A patient's finger is strapped to the exoskeleton at two phalanges, and this part is what it rests against.

Datum is the flat sole of the metal saddle above it, 8 or 12 mm wide at its pocket. The pocket is 10.3 x 2.9 mm, the long way along the finger, and 5.9 mm deep, which opens into a 2.8 mm slot. A cross key, 6.5 x 2.44 mm, passes through 3 mm above the sole and must hold the part in.

Below comes a finger about 20 mm across, held by hook-and-loop tape 11 mm wide and 1 mm thick. The tape must stay with the cuff when it is opened.

With a stiff middle joint, the finger can pull with up to 80 N. It touches skin, so it comes off for washing. 800 a year.

The tape should run inside the cuff, not over it, so that it can't slip off and no edge presses on the finger. A curved tunnel like that is awkward to mould or mill, but nylon powder printing gives it for nothing, and 800 a year doesn't pay for a mould with a curved core. PA12 is tough and washes well.

The seat has a 10 mm radius to suit the finger and covers 33° each side of the middle. Above it come a 1.1 mm wall, the tunnel, 1.4 mm high and 12 mm wide, and another 1.1 mm wall. At 17 mm long, 2.5 mm remains at each end of the tunnel. The seat's long edges are rounded to 0.6 mm. Its two curved end edges lie across the finger and would press into the skin if left square, so they are rounded to 0.5 mm.

A tang of 9.8 x 2.4 mm rises 6.2 mm into the saddle. Its eye is about 0.5 mm larger than the key, as printed holes vary. Beside the eye about 6 mm² is left, so 80 N gives roughly 14 MPa, about a third of what PA12 bears.

The model, in CadQuery:

```python
"""Cuff.

Origin on the saddle's sole, at the middle of the pocket: +x is up into the saddle, y runs along the finger.
SADDLE_SOLE and KEY_X are heights from the saddle's own pivot; their difference puts the key 3 above the sole.
"""

import math
import cadquery as cq

PRINT_PLAY = 0.5
SADDLE_T = 8
SADDLE_SOLE = -8.5
KEY_X = -5.5
KEY_L = 6.4
KEY_W = 2.5
TANG_L, TANG_W, TANG_H = 9.8, 2.4, 6.2
CUFF_L, CUFF_SEAT, CUFF_ANGLE = 17, 10, 33  # the seat suits a finger 20 across
CUFF_WALL, TUNNEL_H = 1.1, 1.4
CUFF_R = CUFF_SEAT + 2 * CUFF_WALL + TUNNEL_H
STRAP_W = 11


def sin(angle):
    return math.sin(math.radians(angle))


def cos(angle):
    return math.cos(math.radians(angle))


def polar(r, angle):
    return (r * cos(angle), r * sin(angle))


# where the flat under the saddle meets the cuff's round back
flat_angle = math.degrees(math.asin(SADDLE_T / 2 / CUFF_R))
mid_angle = (flat_angle + CUFF_ANGLE) / 2

eye = (
    cq.Workplane("XY")
    .center(KEY_X - SADDLE_SOLE, 0)
    .slot2D(KEY_L + PRINT_PLAY, KEY_W + PRINT_PLAY, 90)
    .extrude(TANG_W, both=True)
)
tunnel = (
    cq.Workplane("XZ")
    .center(-CUFF_R, 0)
    .circle(CUFF_R - CUFF_WALL)
    .circle(CUFF_SEAT + CUFF_WALL)
    .extrude(STRAP_W / 2 + 0.5, both=True)
)
tang = cq.Workplane("YZ").slot2D(TANG_L, TANG_W).extrude(TANG_H)

result = (
    cq.Workplane("XZ")
    .center(-CUFF_R, 0)
    .moveTo(*polar(CUFF_SEAT, -CUFF_ANGLE))
    .threePointArc((CUFF_SEAT, 0), polar(CUFF_SEAT, CUFF_ANGLE))
    .lineTo(*polar(CUFF_R, CUFF_ANGLE))
    .threePointArc(polar(CUFF_R, mid_angle), polar(CUFF_R, flat_angle))
    .lineTo(CUFF_R, SADDLE_T / 2)
    .lineTo(CUFF_R, -SADDLE_T / 2)
    .lineTo(*polar(CUFF_R, -flat_angle))
    .threePointArc(polar(CUFF_R, -mid_angle), polar(CUFF_R, -CUFF_ANGLE))
    .close()
    .extrude(CUFF_L / 2, both=True)
    .edges("|Y")
    .edges("<X")
    .fillet(0.6)
    .cut(tunnel)
    .union(tang)
    .cut(eye)
    # the seat's curved end edges, which lie across the finger
    .edges("%CIRCLE")
    .filter(lambda e: abs(e.radius() - CUFF_SEAT) < 1e-3)
    .fillet(0.5)
)
```
